This is the frame of a below-elbow prosthesis, between the limb socket and the wrist; it carries 49 N acting 70 mm ahead of the wrist face, in sweat and air up to 45 °C, and 60 are needed a year. Measured back from the wrist face along the arm's axis, it takes a wrist ring 42 mm in diameter and 12 mm long with four M2.5 screws at 7 mm, an electrical plug seated at 22 mm (9 mm boss, two M2 screws 7.7 mm above and below the axis), and a 60 x 30 mm battery module let in from above between 30 and 90 mm, whose M2.5 screws stand at 25.8 and 93.2 mm on seats 25.5 and 29 mm above the axis. The socket bears inside at 135 mm and has four M2.5 screws at 188 mm, all side screws lying 30 degrees above and below the horizontal, and side covers peg in with 5 mm pegs at 54 and 162 mm. Magnets 6 mm in diameter in the covers hold on the side screws' heads, and the gain screws of the socket's two electrodes are set through the peg holes at 162 mm.

The load bends the shell most where the socket bears: 49 N x 205 mm is 10 N m. In plain bending, a 73 x 71 mm tube with a 2.8 mm wall sees about 1 MPa there. The socket's push on the wall and the battery's opening add to this, but PETG keeps a margin across its layers.

That lets me print it standing on its wrist face. The outside widens from 47 to 78 mm at no more than about 9 degrees from upright, so the outside needs no support. Inside, the strut and the ledge at the battery's rear end start in the air and are printed on support, which comes out through the neck and the battery's opening. Lamination would need every ledge bonded in.

The wall thins to 1.7 mm at the brim. Ahead of 20 mm the neck is solid round a 42.2 mm bore, which gives the ring's screws something to clamp. A strut 14 mm wide and 4.5 mm thick crosses the neck for the electrical plug, with a side slot so that its lead can be laid in. Ledges under the module's two screws hold heat-set inserts. A small hole underneath, just ahead of the strut, lets sweat out before it reaches the wrist. The peg holes are 5.5 mm, for easy fitting.

The part in build123d (millimetres):

```python
"""Forearm shell. The frame between socket and wrist."""

import math
from build123d import *

CLEARANCE = {1.6: 1.8, 2: 2.4, 2.5: 2.9, 3: 3.4}
SUNK_HEAD = 2.24  # ISO 10642: head over thread diameter
INSERT_LENGTH = 4
SHELL_ROWS = [(-212, 78, 75), (-200, 78, 75), (-188, 78, 75), (-172, 78, 74), (-154, 76, 72), (-134, 73, 71), (-114, 71, 70), (-94, 68, 68),
              (-74, 65, 65), (-54, 61, 61), (-36, 56, 56), (-20, 51, 51), (-7, 48, 48), (-1, 47, 47)]
SHELL_WALL, SHELL_FEATHER = 2.8, {-212: 1.7, -200: 1.7, -188: 2.2}  # it thins toward the brim
SHELL_BRIM = [(-192, 41), (-195, 36), (-200, 31), (-205, 21), (-208, 7), (-207, -12), (-205, -41)]  # x, z
SHELL_NECK = -20  # the wall thickens here to take the wrist ring
SOCKET_SCREW_X, RING_SCREW_X, SHELL_SCREW_ANGLE = -188, -7, 30  # screws under the covers, above and below each side
SHELL_SCREW = 2.5
STRUT_FACE, STRUT_T, STRUT_W, DRAIN_D = -22, 4.5, 14, 2  # across the neck, for the coaxial plug
MAGNET_D = 6
COVER_PEGS, PEG_D, PEG_PLAY = [(-162, 36.4), (-54, 28.4)], 5, 0.5  # x, y of the tip; the first lies over the electrode's gain screw
MODULE_X = (-90, -30)
MODULE_W = 30
HOOD_X = -97
HOOD_W = 22
HOOD_SEAT = 29
CATCH_W = 18
TAB_X = -22.5
TAB_SEAT = 25.5
MODULE_SCREWS = [(-93.2, HOOD_SEAT), (-25.8, TAB_SEAT)]  # x, seat
HARNESS_D = 3.2
RING_D = 42
COAX_BOSS = (9, 4.4)
COAX_SCREW_R = 7.7
SIDE = Plane.XZ  # x along, z up; extruded both ways it gives a width
LOW, HIGH = (Align.CENTER, Align.CENTER, Align.MIN), (Align.CENTER, Align.CENTER, Align.MAX)


def polar(radius, angle):
    return radius * math.cos(math.radians(angle)), radius * math.sin(math.radians(angle))


def across(x):
    """The plane across the arm at x: y to the right, z up, facing the fingers."""
    return Plane.YZ.offset(x)


def radial(x, radius, angle):
    """A plane that faces outward from the arm's axis; the angle runs from +y toward +z."""
    return Plane((x, *polar(radius, angle)), x_dir=(1, 0, 0), z_dir=(0, *polar(1, angle)))


def oval(x_top, z_top, x_bottom, z_bottom, width, fullness):
    """The two sides of a section from its top to its bottom point; fullness 2 is an ellipse, 6 nearly square."""
    middle, half = Vector(x_top + x_bottom, 0, z_top + z_bottom) / 2, Vector(x_top - x_bottom, 0, z_top - z_bottom) / 2
    points = []
    for k in range(24):
        down, side = polar(1, 15 * k)
        reach = (abs(down) ** fullness + abs(side) ** fullness) ** (-1 / fullness)
        points.append(middle - half * down * reach + Vector(0, width / 2, 0) * side * reach)
    along = Vector(0, points[1].Y - points[0].Y, 0)
    return [Edge.make_spline(side, [along * way, along * -way], parameters=list(range(13)), scale=False) for side, way in ((points[:13], 1), (points[12:] + points[:1], -1))]


def inset(row, wall):
    x_top, z_top, x_bottom, z_bottom, width, fullness = row
    share = wall / math.hypot(x_top - x_bottom, z_top - z_bottom)
    dx, dz = (x_top - x_bottom) * share, (z_top - z_bottom) * share
    return x_top - dx, z_top - dz, x_bottom + dx, z_bottom + dz, width - 2 * wall, fullness


def skin(rows, wall=0, ruled=False):
    """A solid through rows, smaller all round by wall."""
    sections = [oval(*inset(row, wall)) for row in rows]
    sides = [face for k in (0, 1) for face in Shell.make_loft([Wire([section[k]]) for section in sections], ruled).faces()]
    return Solid(Shell([*sides, Face(Wire(sections[0])), Face(Wire(sections[-1]))]))


FOREARM_ROWS = [(x, high / 2, x, -high / 2, wide, 2) for x, wide, high in SHELL_ROWS]


def forearm_skin(wall=0):
    return skin(FOREARM_ROWS, wall)


def forearm_room(play=0):
    return skin([inset(row, SHELL_FEATHER.get(row[0], SHELL_WALL)) for row in FOREARM_ROWS if row[0] <= SHELL_NECK], play)


def trimmed(curve, *corners):
    """A face bounded by a smooth trim line and straight sides."""
    line = [curve[-1], *corners, curve[0]]
    return Face(Wire([Edge.make_spline([Vector(p) for p in curve]), *(Edge.make_line(a, b) for a, b in zip(line, line[1:]))]))


def sunk_hole(size, depth):
    """Room for a countersunk screw whose head lies flush with z = 0."""
    head, hole = SUNK_HEAD * size / 2, CLEARANCE[size] / 2
    return Solid.revolve(Face(Wire.make_polygon([(0, 0, 3), (head, 0, 3), (head, 0, 0), (hole, 0, hole - head), (hole, 0, -depth), (0, 0, -depth)])), 360, Axis.Z)


def insert_hole(size, room=1):
    """The seat of a heat-set insert, with room for the screw's tip under it, from z = 0 down."""
    return Solid.make_cylinder((size + 1) / 2, INSERT_LENGTH + room, Plane.XY.offset(-INSERT_LENGTH - room))


SHELL_ANGLES = (SHELL_SCREW_ANGLE, -SHELL_SCREW_ANGLE, 180 - SHELL_SCREW_ANGLE, 180 + SHELL_SCREW_ANGLE)


def shell_seats(x, sunk=0):
    """Planes on the shell's outside at its four screws, the far side's first."""
    wide, high = next(row[1:] for row in SHELL_ROWS if row[0] == x)
    radius = wide * high / 2 / math.hypot(*(size * share for size, share in zip((high, wide), polar(1, SHELL_SCREW_ANGLE))))
    return [radial(x, radius - sunk, angle) for angle in SHELL_ANGLES]


COAX_SEATS = [Plane((STRUT_FACE, 0, side * COAX_SCREW_R), z_dir=(1, 0, 0)) for side in (-1, 1)]

rear, front = MODULE_X
with BuildPart() as shell:
    add(forearm_skin())
    add(forearm_room(), mode=Mode.SUBTRACT)
    with BuildSketch(across(SHELL_NECK - 1)):
        Circle(RING_D / 2 + 0.1)
    extrude(amount=30, mode=Mode.SUBTRACT)
    for (x, seat), wide, long in zip(MODULE_SCREWS, (HOOD_W + 3, CATCH_W + 3), (11, 9)):  # ledges under the module's tabs
        with BuildSketch(Plane.XY.offset(seat - 6.5)):
            with Locations((x - 1.5 * (x < rear) + 1.5 * (x > front), 0)):
                Rectangle(long, wide)
        ledge = extrude(amount=12, mode=Mode.PRIVATE)
        add(ledge & forearm_skin(1))
    with BuildSketch(across(SHELL_NECK)):
        Circle(RING_D / 2 + 0.1)
    extrude(amount=10, mode=Mode.SUBTRACT)
    with BuildSketch(across(STRUT_FACE)):
        Rectangle(STRUT_W, 70)
    add(extrude(amount=-STRUT_T, mode=Mode.PRIVATE) & forearm_skin(1))
    with BuildSketch(across(STRUT_FACE)):  # the plug's seat, with a slot that its lead is laid in
        Circle(COAX_BOSS[0] / 2 + 0.2)
        Rectangle(STRUT_W, HARNESS_D + 0.4, align=(Align.MAX, Align.CENTER))
    extrude(amount=-STRUT_T, mode=Mode.SUBTRACT)
    with Locations(*COAX_SEATS):
        add(insert_hole(2), mode=Mode.SUBTRACT)
    with Locations((SHELL_NECK - DRAIN_D / 2 + 0.2, 0, 0)):  # lets sweat out ahead of the wrist
        Cylinder(DRAIN_D / 2 - 0.1, 40, align=HIGH, mode=Mode.SUBTRACT)
    with BuildSketch():  # the module's opening
        with Locations(((rear + front) / 2, 0)):
            RectangleRounded(front - rear + 0.6, MODULE_W + 0.6, 2.3)
    extrude(amount=45, mode=Mode.SUBTRACT)
    for (x, seat), end, wide in zip(MODULE_SCREWS, (HOOD_X, TAB_X), (HOOD_W, CATCH_W)):
        with BuildSketch(Plane.XY.offset(seat)):
            with Locations((end + (10 if x < rear else -10), 0)):
                RectangleRounded(20.6, wide + 0.6, 5.3)
        extrude(amount=12, mode=Mode.SUBTRACT)
        with Locations((x, 0, seat)):
            add(insert_hole(SHELL_SCREW), mode=Mode.SUBTRACT)
    with Locations(*shell_seats(SOCKET_SCREW_X), *shell_seats(RING_SCREW_X)):
        add(sunk_hole(SHELL_SCREW, 4), mode=Mode.SUBTRACT)
    with Locations(*shell_seats(RING_SCREW_X)):
        Cylinder(MAGNET_D / 2 + 0.2, 2, align=LOW, mode=Mode.SUBTRACT)
    with BuildSketch(SIDE):  # for the covers' pegs; the electrodes' gain is set through the rear pair
        with Locations(*((x, 0) for x, _ in COVER_PEGS)):
            Circle((PEG_D + PEG_PLAY) / 2)
    extrude(amount=45, both=True, mode=Mode.SUBTRACT)
    extrude(SIDE * trimmed(SHELL_BRIM, (-230, SHELL_BRIM[-1][1]), (-230, SHELL_BRIM[0][1])), amount=60, both=True, mode=Mode.SUBTRACT)

result = shell.part
```
